Between a lifting column and its two guide rails sits this part. The column is a 180 mm square steel tube, welded to the rear, with its lower end level with the part's lower edge. In front, four guide carriages, 48 mm wide and 80 mm long, run 125 mm to each side of the column's centre, at heights of 50 and 265 mm. Each has four M6 threads, 8 mm deep, on a 35 mm square. An arm for the lifting screw's nut is welded to the front at 245 to 270 mm. In a stop the column brings 2,400 N m, which is 2.4 / 0.215 = 11.2 kN at each level or 5.6 kN at each carriage. The rails bind unless all four carriage faces lie in one plane. 300 a year.

The one hard demand is a true plane after welding. So the plate is laser-cut from 16 mm mild steel, welded to the column, and only then milled to 13 mm where the carriages sit.

One seat ends in a shoulder 101 mm from the centre, against which its carriages are pushed. The other leaves 1 mm free, so the second pair finds its own place and the rails are not forced.

At 310 mm square, the plate puts the carriages' sixteen screws outside the column, where a key reaches them from behind. An M6 × 20 screw through 13 mm enters 7 mm of the 8 mm thread.

The weakest section is the free seat's edge, 25 mm from the carriage's centre. Over the carriage's 80 mm it sees 5,600 × 25 / (80 × 13² / 6) = 62 N/mm². The middle has no holes to hold the plate on the mill. By then the column's wall, flat to 78 mm from the centre, would close them from behind, so the column itself is clamped there instead.

CAD program (CadQuery, mm):

```python
"""Saddle. The origin is the middle of its rear face, 155 above its lower edge; y points up and z to the front, where the carriages sit."""

import cadquery as cq

CLEARANCE = {3: 3.4, 4: 4.5, 5: 5.5, 6: 6.6, 8: 9, 10: 11, 12: 13.5}
SADDLE_W, SADDLE_H, SADDLE_T, SADDLE_SEAT = 310, 310, 16, 13
RAIL_Y = 125
CARRIAGE_W = 48
CARRIAGE_HOLES = 35
CARRIAGES = (50, 265)


def block(x, y, z):
    """A box between three pairs of limits."""
    return cq.Workplane("XY", origin=(x[0], y[0], z[0])).box(
        x[1] - x[0], y[1] - y[0], z[1] - z[0], centered=False
    )


def both(size):
    return -size / 2, size / 2


def saddle_holes():
    ys = [rail + y for rail in both(2 * RAIL_Y) for y in both(CARRIAGE_HOLES)]
    zs = [carriage - SADDLE_H / 2 + z for carriage in CARRIAGES for z in both(CARRIAGE_HOLES)]
    places = [(y, z) for y in ys for z in zs]
    return cq.Workplane("XY").pushPoints(places).circle(CLEARANCE[6] / 2).extrude(SADDLE_T)


def saddle_seats():
    """The carriages' two seats, across; the second one's shoulder is their reference."""
    edge = RAIL_Y - CARRIAGE_W / 2
    return (-SADDLE_W / 2, 1 - edge), (edge, SADDLE_W / 2)


piece = cq.Workplane("XY").rect(SADDLE_W, SADDLE_H).extrude(SADDLE_T).edges("|Z").fillet(6)
for span in saddle_seats():
    piece = piece.cut(block(span, both(SADDLE_H), (SADDLE_SEAT, SADDLE_T)))

result = piece.cut(saddle_holes())
```
